- Closes the terminal box on top of a 380 V motor. An electrician removes it with a tool to connect the supply.
- Datum: the top of the box's rim, at its centre. The rim is 115 mm square, with 5.5 mm corner radii, and 3.5 mm deep.
- Four M4 screws with 8 mm heads stand on a 104 mm square. Round each, a bare metal stop, 8 mm across, rises 2 mm above the rim.
- A sponge gasket, 3 mm thick when free, lies on the rim and passes inside the screws. It must be pressed to 2 mm.
- Terminal studs end 2.5 mm below the datum; supply cores arch over them.
- If a live core touches the lid, the current must reach earth through the stops.
- On one side a lifting eye's opening begins 64 mm from the centre; leave it free for a hook.
- The box is hosed down now and then: IP55.
- 20,000 lids a year.

Because a loose live core must find earth through this lid, it has to be metal. I die-cast it in A380: at 20,000 a year the die pays, and only the four 4.5 mm screw holes are drilled.

The lid rests on the stops, which set the sponge to 2 mm and carry the current to earth. The lid is painted blue, and paint on its seats would block that current. So a spot 10 mm across, round each screw hole on the underside, is masked and stays bare. That covers the 8 mm stop, even when the lid sits 0.25 mm off centre on its M4 screws. The holes are drilled before painting, and a silicone plug in each masks its spot. A flat lid would lie only 4.5 mm above the studs. The raised crown adds 10 mm, so the supply cores have room to arch, and its sloping sides stiffen the 2.3 mm wall.

At its base the crown is 106 mm wide, more than the screws' spacing. Corner radii of 18 mm bring it inside the screws and leave about 2 mm to their heads.

A skirt reaches down to the rim's lower edge, with at least 0.5 mm of room round the rim, so a water jet does not strike the sponge directly. It has 3 degrees of draft. Outside it measures 121 mm, which stops 3.5 mm short of the eye's opening.

CAD program (build123d, mm):

```python
"""Lid. z = 0 is its underside, which rests on the stops, 2 mm above the top of the box's rim."""

from build123d import *

SCREW = {4: (0.7, 4.5, 8, 3.1), 5: (0.8, 5.5, 9.5, 3.7)}  # pitch, clearance hole, pan head across and high
LID_W, LID_T, LID_SKIRT, LID_SCREW_SPAN, CROWN_W0, CROWN_W1, CROWN_H = 121, 2.3, 5.5, 104, 106, 80, 10


def grid(dx, dy, nx=2, ny=2, x=0, y=0):
    return [(x + (i - (nx - 1) / 2) * dx, y + (j - (ny - 1) / 2) * dy) for j in range(ny) for i in range(nx)]


LID_SCREWS = grid(LID_SCREW_SPAN, LID_SCREW_SPAN)


def level(z):
    return Plane.XY.offset(z)


def lid_form(wall=0):
    """The room under the lid; with wall, its outside."""
    width = LID_W - 2 * (LID_T - wall)
    with BuildPart() as form:
        for z, w, r in ((wall, CROWN_W0, 18 if wall else 22), (CROWN_H + wall, CROWN_W1, 6)):
            with BuildSketch(level(z)):
                RectangleRounded(w - (0 if wall else 1.5), w - (0 if wall else 1.5), r)
        loft()
        with BuildSketch(level(-LID_SKIRT)):
            RectangleRounded(width, width, (width - LID_SCREW_SPAN) / 2)
        extrude(amount=LID_SKIRT + wall, taper=3)
        fillet(form.faces().filter_by(Plane.XY).sort_by(Axis.Z)[1].outer_wire().edges(), 1.5 if wall else 0.8)
    return form.part


with BuildPart() as lid:
    add(lid_form(LID_T))
    add(lid_form(), mode=Mode.SUBTRACT)
    with Locations(*LID_SCREWS):  # round each, the underside is masked 10 mm across and stays bare, to earth the lid through the stops
        Hole(SCREW[4][1] / 2)

result = lid.part
```
